- Where a motor's flying lead passes a thin cast wall, this part seals the passage, turns the lead along the wall and takes pulls on it.
- Datum: the centre of the notch's round end, on the wall's outer face.
- Wall: 2 thick. The notch has a round end of radius 4.0. Its sides spread by 3 degrees each and run out at the wall's edge, 4.4 from the centre, where a flat gasket closes it.
- Lead: sheath 6 across, running parallel to the wall outside. Up to four cores of 1.75, or a bundle of thin signal wires, go through the wall.
- Room: 12 outside the wall and 5 inside. Inside the power lead's wall there is only a radius of 5.4 about the notch's centre. Inside the signal lead's wall a step leaves a depth of only 1.8 over the first 1 from the wall's edge.
- Water jets, oil mist, up to 120 °C.
- Each motor has two, so 20,000 a year.

Heat and oil point to FKM, moulded, since the shape has flanges and a bend.

The neck has a radius of 4.2 in a notch of 4.0, so it is squeezed by 0.2 all round. Its sides spread by the same 3 degrees as the notch, which wedges it tight as it slides in. The foot is flat at 4.4 and ends level with the wall's edge, where the gasket presses on it.

A flange on each side, 1.3 thick, reaches about 1 past the notch's edge. A pull along the lead presses the neck against the notch's side, and the flanges keep the grommet from tipping or being drawn out. So the wall takes the pull, not the wires.

Outside, the body forms an elbow. The sheath's bore is 6 across, its axis 4.3 from the wall, with 1.2 of rubber at the sides. This bore runs 8 mm to the middle of the bend, but the cores' bore opens into its last 2.75. The sheath must end there, so it is gripped and bonded over 5.25 mm. A bore of 5.5 leads the cores through the wall; four of 1.75 need 4.2, and potting fills the rest.

The part in OpenSCAD (millimetres):

```openscad
// Lead grommet. Bonded on the lead's sheath and potted round its cores; its neck and flanges pass a pull on to the wall

$fn = 96;
eps = 0.01;

COVER_WALL = 2;
LEAD_D = 6;
GROMMET_R = 4.2;
GROMMET_FLANGE_R = 5.2;
GROMMET_FLAT = 4.4;
GROMMET_DRAFT = 3;
GROMMET_FLANGE_T = 1.3;
GROMMET_BORE = 5.5;
GROMMET_AXIS = 4.3;
GROMMET_L = 8;
GROMMET_FILLET = 3.8;

function polar(r, angle) = [r * cos(angle), r * sin(angle)];

function lean(height, angle) = height * tan(angle);

// A half circle about the origin, with legs that run down by drop and spread at that angle.
module arch(radius, drop, angle = 0) {
    start = polar(radius, angle);
    foot = start.x + lean(start.y + drop, angle);
    steps = $fn / 2;
    polygon(concat(
        [for (i = [0 : steps]) polar(radius, angle + (180 - 2 * angle) * i / steps)],
        [[-foot, -drop], [foot, -drop]]
    ));
}

// The sheath's bore along the wall, and the cores' bore through it.
module grommet_bores(past = 0) {
    r = LEAD_D / 2;
    translate([0, 0, GROMMET_AXIS])
        rotate([0, -90, 0])
            rotate_extrude()
                intersection() {
                    union() {
                        circle(r);
                        translate([-r, 0]) square([2 * r, GROMMET_L + past]);
                    }
                    translate([0, -r]) square([r, r + GROMMET_L + past]);
                }
    translate([0, 0, -COVER_WALL - GROMMET_FLANGE_T - past])
        cylinder(d = GROMMET_BORE, h = GROMMET_AXIS + COVER_WALL + GROMMET_FLANGE_T + past);
}

// Rounded along the top, at the front and at the two front corners; square at the lead's end.
module body() {
    r = GROMMET_FILLET;
    inset = GROMMET_R - r;
    spring = GROMMET_AXIS + GROMMET_R - r;
    hull() {
        translate([-GROMMET_L, -GROMMET_R, 0])
            cube([GROMMET_L + inset, 2 * GROMMET_R, spring]);
        for (y = [-inset, inset]) {
            translate([inset, y, 0]) cylinder(r = r, h = spring);
            translate([inset, y, spring]) sphere(r);
            translate([-GROMMET_L, y, spring])
                rotate([0, 90, 0]) cylinder(r = r, h = GROMMET_L + inset);
        }
    }
}

difference() {
    union() {
        body();
        linear_extrude(GROMMET_FLANGE_T)
            arch(GROMMET_FLANGE_R, GROMMET_FLAT);
        translate([0, 0, -COVER_WALL])
            linear_extrude(COVER_WALL)
                arch(GROMMET_R, GROMMET_FLAT, GROMMET_DRAFT);
        translate([0, 0, -COVER_WALL - GROMMET_FLANGE_T])
            linear_extrude(GROMMET_FLANGE_T)
                arch(GROMMET_FLANGE_R, GROMMET_FLAT);
    }
    grommet_bores(eps);
}
```
